Rear shell of a delivery robot's base, which meets a flat charging dock. 3,000 a year; UL 94 V-0. Datum: robot centre at the floor, y rearward.

- Styled outside: 420 wide, rear face y 245, corner radius 70, z 40 to 224. Side skirts end on slants from y 135 (z 40) to 70 (z 220).
- Its top is the floor of a scanner's view. Scanner: 76 across at (0, 110).
- M4 fixings: posts ending at z 221 at (±150, 82); from below at (±80, 231) into a plate at z 43.
- Fan, 50 square, holes ±20 about x 0, z 158.
- Contact studs M4 at x ±22 and ±58, z 80.
- Rocker switch, cut-out 19.2 × 12.9, 5 proud, at x −100, z 122.
- Pull handles, 28 × 11, at x ±136, z 204.
- Corner lamps, z 163 to 186, on boards with holes at x ±96 and ±160, z 155.

A dealer should draw this cover straight off to the rear, so every fixing is an open slot. Two in the top go under screws on the posts, reached through the scanner's gap. Two lugs at the foot, 3 thick, go under the base plate. A notch 79 wide lets the top pass the scanner with 1.5 a side.

The shell is 3 mm V0 PC-ABS, moulded in one with its bosses. Its top slopes slightly for draft.

The dock's flat face decides the switch. It sits in a well 6 deep, so its 5 mm rocker stays 1 behind the surface. The contacts lie on the outside, with four holes of 4.5 for their studs.

Seven slots of 30 × 3.5 in front of the fan give about 700 mm² of air. The handle windows are 64 × 22, wide enough for fingers round a 28 mm grip. Lamp lenses are bonded into pockets 2 deep that wrap the corners, with the wall cut through behind them for the light.

CAD program (FreeCAD, mm):

```python
"""Rear cover. Built facing -y: half a turn about z brings it to its place on the robot. Vents, and holes for switch, contacts and pull handles"""

from math import radians, sin, sqrt, tan
import FreeCAD as App
import Part
from FreeCAD import Vector

WIDTH = 420
DEPTH = 490
CORNER = 70
HX, HY = WIDTH / 2, DEPTH / 2
JAMB = HY - CORNER  # the flat sides end here, and the rounded corners begin
WALL = 3
SEAM = 0.5
DRAFT = tan(radians(0.7))
SIDES = (-1, 1)
SKIRT_Z = 40
SLIT_Z0, SLIT_Z1 = 224, 248
SLIT_REAR = 70
FOOT_FRONT, FOOT_REAR = 75, 135  # from the middle to the lower ends of the slanted seams
WAIST_Z = 285
LIGHT_Z0 = 163
LIGHT_Z1 = 186
LIGHT_X = 76
LENS_T = 2
BASE_T = 4
CLEAR = {3: 3.4, 4: 4.5, 5: 5.5, 6: 6.6}
PILOT, BOSS_D = 2.4, 6.2  # for 3 mm thread-forming screws
BASE_Z = SKIRT_Z + WALL
BASE_TOP = BASE_Z + BASE_T
LIDAR_D = 76
LIDAR_OFFSET = 40
COVER_SCREW_X, COVER_SCREW_IN, LUG_X, LUG_Y = 150, 12, (80, 198), (231, 22)
CONTACT_X, CONTACT_Z, CONTACT_STUD = 40, 80, 18
FAN_Z, FAN_HOLE, ROCKER_AT, ROCKER_SINK = 158, 20, (-100, 122), 6
LED_BOARD_AT = (128, 226, 166)
LED_HOLES = [(-32, -11), (32, -11)]
RELEASE_X = 136
RELEASE_Z = 204


def four(u, v, about=(0, 0)):
    return [(about[0] + a * u, about[1] + b * v) for a in SIDES for b in SIDES]


def pair(u, *vs):
    return [(s * u, v) for s in SIDES for v in vs]


def shifted(spots, u, v):
    return [(a + u, b + v) for a, b in spots]


WAYS = {"X": Vector(1, 0, 0), "Y": Vector(0, 1, 0), "Z": Vector(0, 0, 1)}
TURNS = {
    "X": App.Rotation(Vector(1, 1, 1), 120),
    "Y": App.Rotation(Vector(1, 0, 0), 90),
    "Z": App.Rotation(),
}


def across(axis, at):
    """The sketch plane square to an axis. Its coordinates are (y, z), (x, z) or (x, y)."""
    return App.Placement(WAYS[axis] * at, TURNS[axis])


def outline(*corners):
    """A polygon of corners (u, v) or (u, v, radius)."""
    points = [Vector(c[0], c[1], 0) for c in corners]
    count = len(points)
    bends = []
    for i, corner in enumerate(corners):
        p = points[i]
        r = corner[2] if len(corner) == 3 else 0
        if not r:
            bends.append((p, None, p))
            continue
        back = (points[i - 1] - p).normalize()
        ahead = (points[(i + 1) % count] - p).normalize()
        half = back.getAngle(ahead) / 2
        reach = r / tan(half)
        middle = p + (back + ahead).normalize() * (r / sin(half) - r)
        bends.append((p + back * reach, middle, p + ahead * reach))
    edges = []
    for i, (start, middle, end) in enumerate(bends):
        if middle is not None:
            edges.append(Part.Arc(start, middle, end).toShape())
        edges.append(Part.LineSegment(end, bends[(i + 1) % count][0]).toShape())
    return Part.Wire(edges)


def symmetric(*right):
    return outline(*right, *((-c[0], *c[1:]) for c in reversed(right)))


def rect(u0, u1, v0, v1, r=0):
    return outline((u0, v0, r), (u1, v0, r), (u1, v1, r), (u0, v1, r))


def rect_at(w, h, spot, r=0):
    u, v = spot
    return rect(u - w / 2, u + w / 2, v - h / 2, v + h / 2, r)


def slot(length, width, spot):
    u, v = spot
    r = width / 2
    a, b = u - length / 2 + r, u + length / 2 - r
    return Part.Wire([
        Part.LineSegment(Vector(a, v - r, 0), Vector(b, v - r, 0)).toShape(),
        Part.Arc(Vector(b, v - r, 0), Vector(b + r, v, 0), Vector(b, v + r, 0)).toShape(),
        Part.LineSegment(Vector(b, v + r, 0), Vector(a, v + r, 0)).toShape(),
        Part.Arc(Vector(a, v + r, 0), Vector(a - r, v, 0), Vector(a, v - r, 0)).toShape(),
    ])


def pad(sketch, axis, a, b):
    face = Part.Face(sketch).transformed(across(axis, a).toMatrix())
    return face.extrude(WAYS[axis] * (b - a))


def drill(d, spots, axis, a, b):
    way = WAYS[axis] * (1 if b > a else -1)
    return [Part.makeCylinder(d / 2, abs(b - a), across(axis, a).multVec(Vector(u, v, 0)), way) for u, v in spots]


def taper(axis, *sections):
    """A ruled loft through (place along the axis, sketch)."""
    return Part.makeLoft([sketch.transformed(across(axis, at).toMatrix()) for at, sketch in sections], True, True)


def rib(u0, u1, v0, v1, axis, root, tip):
    d = DRAFT * abs(tip - root)
    (u0, u1), (v0, v1) = sorted((u0, u1)), sorted((v0, v1))
    return taper(axis, (root, rect(u0, u1, v0, v1)), (tip, rect(u0 + d, u1 - d, v0 + d, v1 - d)))


def pegs(d, spots, axis, root, tip):
    """Drafted round posts or cored holes, d across at the tip."""
    length = abs(tip - root)
    way = WAYS[axis] * (1 if tip > root else -1)
    return [
        Part.makeCone(d / 2 + DRAFT * length, d / 2, length, across(axis, root).multVec(Vector(u, v, 0)), way)
        for u, v in spots
    ]


def bosses(part, spots, axis, root, tip, depth):
    part = part.fuse(pegs(BOSS_D, spots, axis, root, tip)).removeSplitter()
    return part.cut(drill(PILOT, spots, axis, tip, tip + (depth if root > tip else -depth)))


def mirrored(piece):
    return piece.mirror(Vector(0, 0, 0), Vector(1, 0, 0))


def cover_plan(foot, inset):
    return symmetric((HX - inset - DRAFT * (HY - inset - foot), inset - HY, CORNER - inset), (HX - inset + DRAFT * foot, 0))


def cover_body(slit, inset, low):
    """A base cover as a solid, facing -y. Its top is the floor of the lidar slit."""
    top, screw_y = SLIT_Z0 - inset, slit + COVER_SCREW_IN
    body = pad(cover_plan(FOOT_FRONT, inset), "Z", low, SLIT_Z1)
    above = outline((-HY - 1, top - DRAFT * (HY + 1 - screw_y)), (0, top + DRAFT * screw_y), (0, SLIT_Z1), (-HY - 1, SLIT_Z1))
    body = body.cut(pad(above, "X", -HX - 5, HX + 5)).removeSplitter()
    roof = max(body.Faces, key=lambda f: f.CenterOfMass.z)
    return body.makeFillet(4 - inset, [e for e in roof.Edges if e.CenterOfMass.y < -1])


def behind_seam(slit, foot):
    """From the side: all that lies behind a base cover's slanted edge."""
    lean = (slit - foot) / (SLIT_Z0 - WALL - 1 - SKIRT_Z)
    return outline((-foot + lean * 60, SKIRT_Z - 60), (-slit, SLIT_Z0 - WALL - 1), (-slit, WAIST_Z), (50, WAIST_Z), (50, SKIRT_Z - 60))


def light_outline(grow):
    low, high = LIGHT_Z0 - grow, LIGHT_Z1 + grow
    return outline((LIGHT_X - 2 * grow, low, 4 + grow), (HX + 5, low), (HX + 5, high), (LIGHT_X + 17 - grow / 2, high, 16 + grow))


def behind_lens(gap):
    """From the side: what lies behind a lens's slanted end."""
    return outline((-JAMB - 20 - gap, LIGHT_Z0 - 2), (-JAMB - 3 - gap, LIGHT_Z1 + 2), (0, LIGHT_Z1 + 2), (0, LIGHT_Z0 - 2))


def light_pocket(gap):
    """The room of the right-hand lens, which wraps round the corner and ends in a slant."""
    pocket = taper("Y", (-HY - 1, light_outline(0.45 - gap)), (-JAMB, light_outline(-0.45 - gap)))
    pocket = pocket.cut(pad(cover_plan(FOOT_FRONT, LENS_T), "Z", LIGHT_Z0 - 5, LIGHT_Z1 + 5))
    return pocket.cut(pad(behind_lens(gap), "X", 0, HX + 6))


def base_cover(slit, foot):
    """The shell with its scanner notch, lamp pockets, screw slots, lugs and lamp bosses."""
    board_x, board_y, board_z = LED_BOARD_AT
    notch, pocket = LIDAR_D / 2 + 1.5, light_pocket(0)
    cover = cover_body(slit, 0, SKIRT_Z).cut(cover_body(slit, WALL, SKIRT_Z))
    cover = cover.cut(pad(behind_seam(slit + SEAM, foot + SEAM), "X", -HX - 5, HX + 5))
    cover = cover.cut(pad(outline((-HY + WALL, SKIRT_Z), (0, SKIRT_Z + DRAFT * HY), (0, SKIRT_Z)), "X", -HX - 5, HX + 5))
    cover = cover.cut(pad(symmetric((notch, -slit - LIDAR_OFFSET - notch, notch - 0.5), (notch + 1, -slit)), "Z", SLIT_Z0 - 8, SLIT_Z1))
    cover = cover.cut(pocket).cut(mirrored(pocket))
    for s in SIDES:
        cover = cover.cut(rib(s * (LIGHT_X + 20), s * 192, LIGHT_Z0 + 3, LIGHT_Z1 - 3, "Y", -HY, -JAMB - 25))
        # Screw slots, lugs and bosses
        cover = cover.cut(rib(s * COVER_SCREW_X - 2.4, s * COVER_SCREW_X + 2.4, SLIT_Z0 - 8, SLIT_Z1, "Y", -slit, -slit - COVER_SCREW_IN - 2.3))
        cover = cover.fuse(rib(s * LUG_X[0] - 10, s * LUG_X[0] + 10, SKIRT_Z - 0.05, BASE_Z + 0.05, "Y", -HY + WALL - 0.5, -LUG_Y[0] + 6)).removeSplitter()
        cover = cover.cut(rib(s * LUG_X[0] - 2.4, s * LUG_X[0] + 2.4, SKIRT_Z - 2, BASE_TOP, "Y", -LUG_Y[0] + 7, -LUG_Y[0] - 2.3))
        for x, z in shifted(LED_HOLES, board_x, board_z):
            wall_y = JAMB + sqrt((CORNER - WALL / 2) ** 2 - max(x + 1.5 - HX + CORNER, 0) ** 2)
            cover = bosses(cover, [(s * x, z)], "Y", -wall_y, -board_y, wall_y - board_y - 1.5)
    return cover


def rocker_well(grow):
    """Keeps the rocker behind the cover's face, clear of the dock"""
    spot = (-ROCKER_AT[0], ROCKER_AT[1])
    return taper("Y", (-HY, rect_at(32 + 2 * grow, 26 + 2 * grow, spot, 5 + grow)), (ROCKER_SINK + grow - HY, rect_at(26 + 2 * grow, 20 + 2 * grow, spot, 2 + grow)))


cover = base_cover(SLIT_REAR, FOOT_REAR)
cover = cover.cut([pad(slot(30, 3.5, (0, FAN_Z + 7 * k)), "Y", -HY, -HY + WALL) for k in range(-3, 4)])
cover = bosses(cover, four(FAN_HOLE, FAN_HOLE, (0, FAN_Z)), "Y", -HY + 2, -HY + 9, 6.6)
cover = cover.fuse(rocker_well(WALL)).removeSplitter()
cover = cover.cut(rocker_well(0))
cover = cover.cut(pad(rect_at(19.2, 12.9, (-ROCKER_AT[0], ROCKER_AT[1])), "Y", -HY, ROCKER_SINK + WALL - HY))
cover = cover.cut(drill(CLEAR[4], [(s * CONTACT_X + e * CONTACT_STUD, CONTACT_Z) for s in SIDES for e in SIDES], "Y", -HY, -HY + WALL))
for spot in pair(RELEASE_X, RELEASE_Z):
    cover = cover.cut(taper("Y", (-HY, rect_at(64, 22, spot, 8)), (16 - HY, rect_at(63.4, 21.4, spot, 7.7))))

result = cover.removeSplitter()
Part.show(result)
```
